A bought camera looks forward from under the chin of a toy quadcopter, and it needs a housing that aims it level without any setting. Place the origin on the lens axis at the back of the camera, with −y forward and z up. The camera is a block 6.6 mm square and 2.8 mm deep, with a 6.5 mm round barrel that ends at y = −5.9; a flat ribbon leaves upward. The hull has a round opening 13.4 mm across on the z axis, its underside at z = 2.4 on that axis but sloping up to 4.6 at the opening's front edge and on toward the nose, clear of the lens's view, and two bosses at x = ±9.2 whose tops are at z = 7.9. The camera's WiFi board, 23 x 15 mm with holes over those bosses, is to lie on top. The floor is at z = −16.6, and landings are often rough. Make 100,000 a year.

The camera should drop in from above and end up straight, so the seat does the aiming. It goes down 2.5 mm behind its place, since the barrel would otherwise catch on the front wall, and then slides forward into the lens hole. A notched rib, 6.7 mm wide for the 6.6 mm block, keeps it from rolling, and a step in front of the block sets its depth and direction. Flared edges on the notch lead it in, and a drop of glue holds it.

Around that I put a half ball, 13 mm across with a 1 mm wall, in injection-moulded ABS. It goes through the hull's opening with 0.1 to 0.2 mm all round, least at the front, because its wall widens upward for draft, and stays 10 mm off the floor. The barrel ends 0.6 mm behind the housing's foremost wall, just above the lens, but stands about 0.3 mm proud at the sides and bottom of its hole, so it is only partly guarded.

Two ears, 1 mm thick, rest on the bosses. The WiFi board lies on them and shares their two 1.4 mm screws, which saves a second pair. The lens hole faces forward, across the draw, and takes one pin slide.

The part in CadQuery (millimetres):

```python
"""Camera housing."""

import math
import cadquery as cq

WALL = 1.0
PLAY = 0.1
CLEAR_D = 1.6
CAMERA_Z = 16.6
CAMERA_R = 6.5
LENS_D = 6.6
CAMERA_EAR_X, CAMERA_EAR_Z, SENSOR_T = 9.2, 24.5, 2.8


def make_bowl(r, top):
    """Half ball with a slightly flared neck up to top."""
    return (
        cq.Workplane("XZ")
        .moveTo(0, -r)
        .threePointArc((r * math.sqrt(0.5), -r * math.sqrt(0.5)), (r, 0))
        .lineTo(r + 0.12, top)
        .lineTo(0, top)
        .close()
        .revolve(360, (0, 0, 0), (0, 1, 0))
    )


def make_camera_housing():
    """Built about the middle of its ball."""
    rise = CAMERA_EAR_Z - CAMERA_Z
    housing = (
        cq.Workplane("XY", origin=(0, 0, rise))
        .slot2D(2 * CAMERA_EAR_X + 4.2, 4.2)
        .extrude(WALL)
        .moveTo(0, 0)
        .circle(CAMERA_R + 0.15)
        .extrude(WALL)
        .rarray(2 * CAMERA_EAR_X, 1, 2, 1)
        .circle(CLEAR_D / 2)
        .cutThruAll()
        .union(make_bowl(CAMERA_R, rise))
        .cut(make_bowl(CAMERA_R - WALL, rise + WALL))
    )

    # Seat: the square sensor block slides through a notched rib onto a step, which level and aim it
    half = (LENS_D + PLAY) / 2
    step = cq.Workplane("XY", origin=(0, 0.9 - SENSOR_T, 0)).box(
        2 * CAMERA_R, CAMERA_R, CAMERA_R, centered=(True, False, False)
    ).translate((0, -CAMERA_R, -CAMERA_R))
    flare = (2.5 + CAMERA_R) * math.tan(math.radians(0.6))
    rib = (
        cq.Workplane("YZ")
        .polyline([
            (-0.75, 2.5),
            (-0.75 - flare, -CAMERA_R),
            (0.15 + flare, -CAMERA_R),
            (0.15, 2.5),
        ])
        .close()
        .extrude(CAMERA_R, both=True)
    )
    side = [(half, -half), (half + 0.05, 1.7), (half + 0.6, 2.5)]
    notch = (
        cq.Workplane("XZ", origin=(0, -SENSOR_T, 0))
        .polyline(side + [(-x, z) for x, z in side[::-1]])
        .close()
        .extrude(-CAMERA_R)
    )
    seat = (
        step.union(rib)
        .intersect(cq.Workplane("XY").sphere(CAMERA_R - WALL / 2))
        .cut(notch)
    )

    lens = cq.Workplane("XZ").circle(LENS_D / 2 + 0.03).extrude(CAMERA_R + 1)
    return housing.union(seat).cut(lens)


result = make_camera_housing()
```
